- Joins a drone's outer arm tube to the fold joint on the inner arm, and swings with it.
- Datum: the arm's axis; x outward from the joint's reference plane, y left, z up; sizes in mm.
- The tube is carbon fibre, 35 outside and 32 inside, starting at x = 2.
- When open, the part lies in a half-pipe cradle of 40.2 bore and butts at x = −15.
- It turns on an upright 6 mm pin at (−8, 22), in a fork with a gap of 40.3.
- A lock sleeve with a 40.2 nose slides over it from the outer end.
- Three leads run through.
- The rotor, at x = 430, lifts with up to 150 N, and its axis must stay upright.
- Yearly need: 12,000, for outdoor use.

This is a barrel with a lug, needed 12,000 times a year, so it is injection-moulded in glass-filled nylon. Holes that must fit closely are machined afterwards.

The barrel is 40 mm thick, 0.2 mm under the cradle's bore, and runs from x = −15 to 57. Its tube socket is 55 mm deep and bored to 35.15 mm, which removes the draft and leaves an even glue gap. The wall is then 2.4 mm.

Two countersunk rivet holes at x = 46 back up the glue and stop the tube turning, which keeps the rotor upright. They are on the left and right, where upward thrust hardly strains the tube, and the sunk heads let the sleeve pass.

The lug is 13 mm across and 40 mm high, and fills the fork's gap. Its pivot hole is reamed to 6.1 mm. The leads pass through a 31 mm way. Tapers at both ends of the barrel guide it into cradle and sleeve.

CAD program (build123d, mm):

```python
"""Hinge knuckle."""

from math import radians, tan
from build123d import *

DRAFT = 1
CORE_DRAFT = 0.6
LEAD_IN = 0.5
SHOULDER_D = 6
RIVET_HOLE = 3.3
RIVET_SINK = 6
BOOM_D = 35
BOOM_START = 386
HINGE_R = 384
PIVOT = (-8, 22)
PIVOT_BORE = SHOULDER_D + 0.1
BUTT_X = -15
BARREL_D, BARREL_END, LUG_D = 40, 57, 13
BOOM_RIVET_X = 46  # under the lock sleeve
BOND = 0.15  # glue gap on the diameter
WIRE_WAY_D = 30
BARREL_LEAD_IN = 1.2
LEAD_IN_RUN = 1.6


def slope(angle):
    return tan(radians(angle))


def half_section(*points):
    """(radius, z) corners, to revolve about z."""
    with BuildSketch(Plane.XZ) as section:
        Polygon(*points, align=None)
    return section.sketch


def disc(d, z=0, at=((0, 0),), bore=0, plane=Plane.XY):
    """Circles or rings at a height over a plane."""
    with BuildSketch(plane.offset(z)) as discs:
        with Locations(*at):
            Circle(d / 2)
            if bore:
                Circle(bore / 2, mode=Mode.SUBTRACT)
    return discs.sketch


def pin_hole(at, d, half):
    """A pivot hole as two drafted pins mould it, with stock for the reamer."""
    r = d / 2 - 0.15
    with BuildPart() as pins:
        revolve(half_section((0, -half), (r, -half), (r - half * slope(CORE_DRAFT), 0), (r, half), (0, half)))
    return Pos(at) * pins.part


def socket_core(d, depth):
    """A tube's socket as moulded below z = 0: drafted, with a lead-in and with stock for boring."""
    r = d / 2 - 0.05
    with BuildPart() as core:
        revolve(half_section((0, 0), (0, -depth), (r - depth * slope(CORE_DRAFT), -depth), (r, -LEAD_IN), (r + LEAD_IN, 0)))
    return core.part


def knuckle_cores():
    """The wire way and the tube's socket, as moulded."""
    floor = BOOM_START - HINGE_R
    return [extrude(disc(WIRE_WAY_D + 1.5, BUTT_X, plane=Plane.YZ), floor - BUTT_X, taper=CORE_DRAFT, mode=Mode.PRIVATE),
            Plane.YZ.offset(BARREL_END) * socket_core(BOOM_D, BARREL_END - floor)]


def boom_rivet_seats():
    """On both sides of the knuckle's barrel, where the rotor's thrust doesn't strain the tube; z outward."""
    return [Rot(turn, 0, 0) * Pos(BOOM_RIVET_X, 0, BARREL_D / 2) for turn in (-90, 90)]


drilled = True

r = BARREL_D / 2
with BuildPart() as knuckle:
    revolve(Rot(0, 90, 0) * half_section((0, BUTT_X), (r - 1, BUTT_X), (r, PIVOT[0] - 1), (r, BARREL_END - LEAD_IN_RUN * BARREL_LEAD_IN),
                                         (r - BARREL_LEAD_IN, BARREL_END), (0, BARREL_END)), Axis.X)
    with BuildSketch():
        with Locations(PIVOT):
            Circle(LUG_D / 2)
            Rectangle(4, PIVOT[1] - 4, align=(Align.CENTER, Align.MAX))
    extrude(amount=r, both=True, taper=DRAFT)
    add([*knuckle_cores(), pin_hole(PIVOT, PIVOT_BORE, r)], mode=Mode.SUBTRACT)
    if drilled:
        extrude(disc(BOOM_D + BOND, BOOM_START - HINGE_R, plane=Plane.YZ), BARREL_END, mode=Mode.SUBTRACT)
        extrude(disc(PIVOT_BORE, 0, [PIVOT]), r, both=True, mode=Mode.SUBTRACT)
        with Locations(*boom_rivet_seats()):
            CounterSinkHole(RIVET_HOLE / 2, RIVET_SINK / 2, r / 2, 90)

result = knuckle.part
```
